The push rod of an electric cylinder slides 76.2 mm through a PTFE-lined bush of 30.04 mm bore and a 30 mm polyurethane wiper, carrying 2,600 N in push and pull and 5.2 N m of reversing torque. With its front end as datum, a rod end with a 25 mm shank enters 14 mm; the ball nut's front face lies at 128.5 mm, and a sleeve grips the last 11 mm. The bush covers 11 to 31 mm with the rod in and 87 to 107 mm with it out. A 20 mm tube lies inside, from 17.5 mm back to the nut, and grease must flow round it to two 1.5 mm ports in the nut's face, 11.2 mm from the axis; coolant reaches the front, and 500 are needed a year.

The bush wants a hard, smooth shaft and the coolant a rustproof one, so the tube is pre-hardened 42CrMo4, turned, ground under size and hard chromed up to 29.97 mm. That leaves 0.07 mm of play. The running surface ends at 114.5 mm, beyond the bush's reach.

The bore is 24 mm. This gives grease a 2 mm gap round the inner tube and just uncovers the nut's ports, while the end face still bears on the nut.

The rod end screws in with M25x1 and the sleeve screws on with M30x1; both threads are masked from the chrome. The reversing torque could work a dry thread loose, so both take high-strength thread locker, which also keeps the grease in and the coolant out. The smallest section is the front face, 29 mm over 25 mm: 2,600 N / 170 mm² = 15 N/mm². The front nose tapers from 29 mm over 0.9 mm, to lift the wiper's lips onto the rod at assembly.

The model, in FreeCAD:

```python
"""Thrust tube."""

import math
import FreeCAD as App
import Part
from FreeCAD import Vector

ROD_D = 30
ROD_RUN_D = ROD_D - 0.03  # f7 over the chrome, as the wrapped bush wants its shaft
ROD_END_X = -18.5
ROD_HEAD_L = 13
ROD_END_THREAD = (25, 1)
NUT_X = 123
TUBE_X = ROD_END_X + ROD_HEAD_L
TUBE_L = NUT_X - TUBE_X
TUBE_BORE, TUBE_THREAD, TUBE_THREAD_L, TUBE_TAP_L = 24, (ROD_D, 1), 11, 16
TUBE_INSIDE = [(ROD_END_THREAD[0], 0), (ROD_END_THREAD[0], TUBE_TAP_L), (TUBE_BORE, TUBE_TAP_L), (TUBE_BORE, TUBE_L, 0.2)]
TUBE_RELIEF = (28.4, 3)
TUBE_RELIEF_Z = TUBE_L - TUBE_THREAD_L - TUBE_RELIEF[1]
TUBE_NOSE_D, TUBE_NOSE_L = 29, 0.9  # leads the wiper's lips up from the rod end's flats
TUBE_OUTSIDE = [
    (TUBE_NOSE_D, 0),
    (ROD_RUN_D, TUBE_NOSE_L),
    (ROD_RUN_D, TUBE_RELIEF_Z),
    (TUBE_RELIEF[0], TUBE_RELIEF_Z),
    (TUBE_RELIEF[0], TUBE_RELIEF_Z + TUBE_RELIEF[1]),
    (TUBE_THREAD[0], TUBE_RELIEF_Z + TUBE_RELIEF[1]),
    (TUBE_THREAD[0], TUBE_L, 0.6),
]


def contour(corners, outside=True):
    """The points (diameter, z) of a turned contour, with its chamfers; its two ends run out into end faces."""
    face = -10 if outside else 10
    path = [(corners[0][0] + face, corners[0][1]), *corners, (corners[-1][0] + face, corners[-1][1])]
    points = []
    for before, (d, z, *cut), after in zip(path, path[1:], path[2:]):
        for other in (before, after) if cut else ():
            share = cut[0] / math.hypot((other[0] - d) / 2, other[1] - z)
            points.append((d + (other[0] - d) * share, z + (other[1] - z) * share))
        if not cut:
            points.append((d, z))
    return points


def half_section(outside, inside):
    """Half of a turned shape."""
    rim = contour(outside)
    core = contour(inside, False)
    points = [Vector(d / 2, 0, z) for d, z in rim + core[::-1]]
    return Part.Face(Part.makePolygon(points + points[:1]))


tube = half_section(TUBE_OUTSIDE, TUBE_INSIDE).revolve(Vector(0, 0, 0), Vector(0, 0, 1), 360)

result = tube
Part.show(result)
```
